The rear of a robot's elbow is open for assembly and needs a removable cover, 400 a year, that keeps out splashes and stands knocks and wiping. Taking the elbow's axis and the arm's middle plane as zero, the opening's face lies 72 mm behind the axis and spans −70 to +94 mm across and −65 to +103 mm in height, with 36 mm corners; its four M4 threads are at (−47, −55), (71, −55), (−50, 87) and (74, 87), and a gasket squeezed to 0.85 mm lies between. A motor's plugs reach 102 mm behind the axis, and a 12 mm bundle of wires turns back at a height of 45 mm and needs room to about 112 mm.

Plugs and wires stand up to 40 mm out of the opening, so this has to be a deep cap. I sand-cast it in A356, crown up; at 400 a year a pattern costs less than a deep-drawing tool.

It is about 46 mm deep, with walls of roughly 4.5 mm. The hollow ends 114.5 mm behind the elbow's axis at the middle and rounds in toward the edges. At a height of 45 mm its face is at about 112 mm, so the bundle just lies against it.

The outside continues the elbow's outline at the joint and then rounds in to a smaller flat, which sheds water and leaves no sharp edge.

The screws do not go through the full depth. Each sits on a boss 9 mm above the rim, in an 11 mm wide recess that runs out through the side, so short M4 × 16 screws do. Only the rim and the screw seats are milled.

The part in CadQuery (millimetres):

```python
"""Elbow cap."""

import math
import cadquery as cq

STOCK = 2.5
DRAFT = math.tan(math.radians(1.3))
SQUEEZED = 0.85
CLEAR = {3: 3.4, 4: 4.5, 5: 5.5, 6: 6.6, 8: 9, 10: 11}


def polar(r, angle, centre=(0, 0)):
    return centre[0] + r * math.cos(math.radians(angle)), centre[1] + r * math.sin(math.radians(angle))


def eased(rows, count):
    """Rows at even steps of their first size, on curves that pass through the given ones and never overshoot them."""
    steps = [b[0] - a[0] for a, b in zip(rows, rows[1:])]
    rates = [[(v - u) / h for u, v in zip(a, b)] for a, b, h in zip(rows, rows[1:], steps)]
    slopes = [rates[0], *([2 * p * q / (p + q) if p * q > 0 else 0 for p, q in zip(a, b)] for a, b in zip(rates, rates[1:])), rates[-1]]
    found = []
    for i in range(count):
        s, k = i * sum(steps) / (count - 1), 0
        while k < len(steps) - 1 and s / steps[k] > 1:
            s, k = s - steps[k], k + 1
        t, h = s / steps[k], steps[k]
        found.append([(1 + 2 * t) * (1 - t) ** 2 * a + t * (1 - t) ** 2 * h * p + t * t * (3 - 2 * t) * b + t * t * (t - 1) * h * q
                      for a, b, p, q in zip(rows[k], rows[k + 1], slopes[k], slopes[k + 1])])
    return found


ELBOW_REAR = 72
FAR = 24  # the far side swells by this much round the J3 motor's brake and encoder
# x, bottom, top, half width, corner, swell
CAP = [(*row, FAR) for row in ((70, -65, 104, 70, 36), (85, -64, 93, 69.5, 34), (97, -61, 78, 68, 30), (108, -55, 62, 65, 26), (115, -47, 50, 60, 23), (119, -38, 39, 52, 19))]
CAP_ROOM = [(*row, FAR) for row in ((69, -60.5, 99, 65.5, 31), (85, -59.5, 87, 65, 30), (97, -56.5, 71.5, 63.5, 26), (107, -50, 56, 60, 22), (112, -43, 46, 55, 19), (114.5, -36, 38, 49, 16))]
CAP_HOLES, CAP_GRIP = [(side, z) for y, z in ((47, -55), (50, 87)) for side in (y + FAR, -y)], 9
CAP_RIM = ELBOW_REAR + SQUEEZED
CAP_SINK = 11


def crowned(bottom, top, half, corner, swell):
    """The corner centres of a section of the elbow: a rounded oblong whose top and bottom fall away from the arm's middle plane."""
    low, high, near, far = bottom + corner, top - corner, half - corner, half + swell - corner
    fall, far_fall = (y * 1.5 * DRAFT for y in (near, far))
    return [(far, low + far_fall), (far, high - far_fall), (0, high), (-near, high - fall), (-near, low + fall), (0, low)]


def section(x, bottom, top, half, corner, swell):
    """The section's outline at x."""
    centres = crowned(bottom, top, half, corner, swell)
    ways = [math.degrees(math.atan2(q[1] - p[1], q[0] - p[0])) - 90 for p, q in zip(centres, centres[1:] + centres[:1])]
    arcs = []
    for centre, start, end in zip(centres, ways[-1:] + ways[:-1], ways):
        sweep = (end - start) % 360
        arcs.append([polar(corner, angle, centre) for angle in (start, start + sweep / 2, start + sweep)])
    path = cq.Workplane("YZ", origin=(x, 0, 0)).moveTo(*arcs[-1][2])
    for start, middle, end in arcs:
        path = path.lineTo(*start).threePointArc(middle, end)
    return path.close().val()


def elbow_loft(rows, count):
    return cq.Workplane(obj=cq.Solid.makeLoft([section(*row) for row in eased(rows, count)]))


def elbow_cap_room():
    """The cap's hollow, less a boss for each screw."""
    reach = 50
    boss = cq.Solid.makeCone(8, 8 + reach * DRAFT, reach)
    bosses = (
        cq.Workplane("YZ", origin=(CAP_RIM - STOCK - 2, 0, 0))
        .pushPoints(CAP_HOLES)
        .eachpoint(lambda loc: boss.moved(loc), True)
    )
    room = elbow_loft(CAP_ROOM, 13)
    for solid in bosses.vals():
        room = room.cut(cq.Workplane(obj=solid))
    return room


part = elbow_loft(CAP, 13).cut(elbow_cap_room())

# the flat rim
part = part.cut(cq.Workplane("YZ", origin=(CAP_RIM, 0, 0)).rect(400, 400).extrude(-8))

# screw holes
part = part.cut(
    cq.Workplane("YZ", origin=(CAP_RIM, 0, 0)).pushPoints(CAP_HOLES).circle(CLEAR[4] / 2).extrude(CAP_GRIP)
)

# The recess for each screw head, which runs out square to the cover's edge.
far_low, far_high, _, near_high, near_low, _ = crowned(-65, 103, 70, 36, FAR)
for spot, centre in zip(CAP_HOLES, (far_low, near_low, far_high, near_high)):
    angle = math.degrees(math.atan2(spot[1] - centre[1], spot[0] - centre[0]))
    notch = (
        cq.Workplane("YZ", origin=(CAP_RIM + CAP_GRIP, 0, 0))
        .center(*polar(CAP_SINK, angle, spot))
        .slot2D(3 * CAP_SINK, CAP_SINK, angle)
        .extrude(45)
    )
    part = part.cut(notch)

result = part
```
